Two shafts in a robot's wrist are each driven by a toothed belt under a low cover. Both take the same pulley.

- The belt is HTD 5M, 9 mm wide, and comes from a 20-tooth pulley with a flange on its inner side. The ratio is 1.2:1.
- Each shaft is Ø12 and ends 8.2 mm beyond a shoulder. It has a 4 mm keyway with a 4 × 4 × 8 key, and an M4 thread in its end.
- The belt's inner edge runs level with the shoulder, within half a millimetre.
- The cover's roof is 13 mm from the shoulder.
- Peak torque 1.6 N m, reversing, at up to 5,000 rpm. The pulley must not work loose, since the cover is seldom opened.
- Two per arm, 600 a year.

A ratio of 1.2 from 20 teeth means 24 teeth and a rim of Ø37.06. Aluminium keeps the inertia down at 5,000 rpm. The blank is turned, then the belt grooves and the keyway are cut.

The grooves can't be hobbed or shaped: they end square against a flange that is in one piece with the teeth and stands 2.5 mm above them, so the tool has no way out. They are milled instead, from the open inner face, by a Ø3 end mill that stands parallel to the axis and follows the outline of the teeth. Its radius of 1.5 mm passes the grooves' root radius of 1.6, and it cuts 10 mm deep, 3.3 times its diameter, which is ordinary work in aluminium. Its flat end stops at the flange. A separate ring, pressed on after hobbing, would be a second piece to make, and one that could work loose under the cover.

Height under the cover decides the shape. There is no room for a hub with set screws, so the pulley is only its 10 mm of teeth and a 1.5 mm outer flange of Ø42, 11.5 in all. The motor's pulley guides the belt's other edge.

The key carries the torque: 1.6 / 0.006 = 270 N. The M4 end screw, set with threadlocker, clamps the pulley against the shoulder through a washer, which sits in a recess of Ø16 × 3 in the outer face. The recess leaves 8.5 mm of bore, 0.3 more than the shaft's length, so the washer bears on the pulley and not on the shaft. With a washer 1.2 mm thick and a button head 2.2 mm high, the screw then rises 0.4 mm above the flange and stays 1.1 mm under the roof. A cap screw's head, 4 mm high, would hit it.

The part in CadQuery (millimetres):

```python
"""Wrist pulley."""

import math
import cadquery as cq

PLAY = 0.04                           # goes on the bore, so that the pulley slides on to its shaft
KEYS = {4: (8, 2.5, 1.8), 5: (16, 3, 2.3), 6: (25, 3.5, 2.8)}       # DIN 6885: length, depth in the shaft, depth in the hub


def polar(radius, degrees):
    return radius * math.cos(math.radians(degrees)), radius * math.sin(math.radians(degrees))


BELT_PITCH = 5
WRIST_TEETH = 24
TEETH_WIDE, PULLEY_FLANGE = 10, 1.5
GROOVE_DEEP, GROOVE_ROOT, GROOVE_FLARE, GROOVE_TIP = 2.2, 1.6, 6, 0.5       # HTD 5M groove: depth, root radius, lean of its flanks, tip radius
END_RECESS = (16, 3)
WRIST_KEY = 4
WRIST_BORE = 12

d = round(WRIST_TEETH * BELT_PITCH / math.pi - 1.14, 2)


def flank():
    """One side of the groove that lies on x: where its root radius ends, where its tip radius begins, its middle, and where that meets the rim."""
    way, across = cq.Vector(*polar(1, GROOVE_FLARE)), cq.Vector(*polar(1, GROOVE_FLARE + 90))
    foot = cq.Vector(d / 2 - GROOVE_DEEP + GROOVE_ROOT, 0) + across * GROOVE_ROOT
    start, reach = foot + across * GROOVE_TIP, d / 2 - GROOVE_TIP
    run = math.sqrt(reach ** 2 - start.dot(across) ** 2) - start.dot(way)
    center = start + way * run
    middle = center + (center.normalized() - across).normalized() * GROOVE_TIP
    return [(p.x, p.y) for p in (foot, foot + way * run, middle, center * (d / 2 / reach))]


wheel = (
    cq.Workplane("XY")
    .circle(d / 2)
    .extrude(TEETH_WIDE)
    .faces(">Z")
    .workplane()
    .circle(round(d + 5) / 2)
    .extrude(PULLEY_FLANGE)
    .faces(">Z")
    .workplane()
    .cboreHole(WRIST_BORE + PLAY, *END_RECESS)
    .faces("<Z or >Z")
    .edges()
    .chamfer(0.3)
)

side = flank()
foot, shoulder, tip, rim = side
foot_2, shoulder_2, tip_2, rim_2 = [(x, -y) for x, y in side]
groove = (
    cq.Workplane("XY")
    .moveTo(*rim)
    .threePointArc(tip, shoulder)
    .lineTo(*foot)
    .threePointArc((d / 2 - GROOVE_DEEP, 0), foot_2)
    .lineTo(*shoulder_2)
    .threePointArc(tip_2, rim_2)
    .lineTo(d / 2 + 1, rim_2[1])
    .lineTo(d / 2 + 1, rim[1])
    .close()
    .extrude(TEETH_WIDE)
)
# milled from z = 0 by a 3 mm end mill parallel to the axis; a hob would hit the flange
for k in range(WRIST_TEETH):
    wheel = wheel.cut(groove.rotate((0, 0, 0), (0, 0, 1), k * 360 / WRIST_TEETH))

keyway = (
    cq.Workplane("XY", origin=(0, 0, -1))
    .box(WRIST_BORE / 2 + KEYS[WRIST_KEY][2], WRIST_KEY, TEETH_WIDE + PULLEY_FLANGE + 2, centered=(False, True, False))
)

result = wheel.cut(keyway)
```
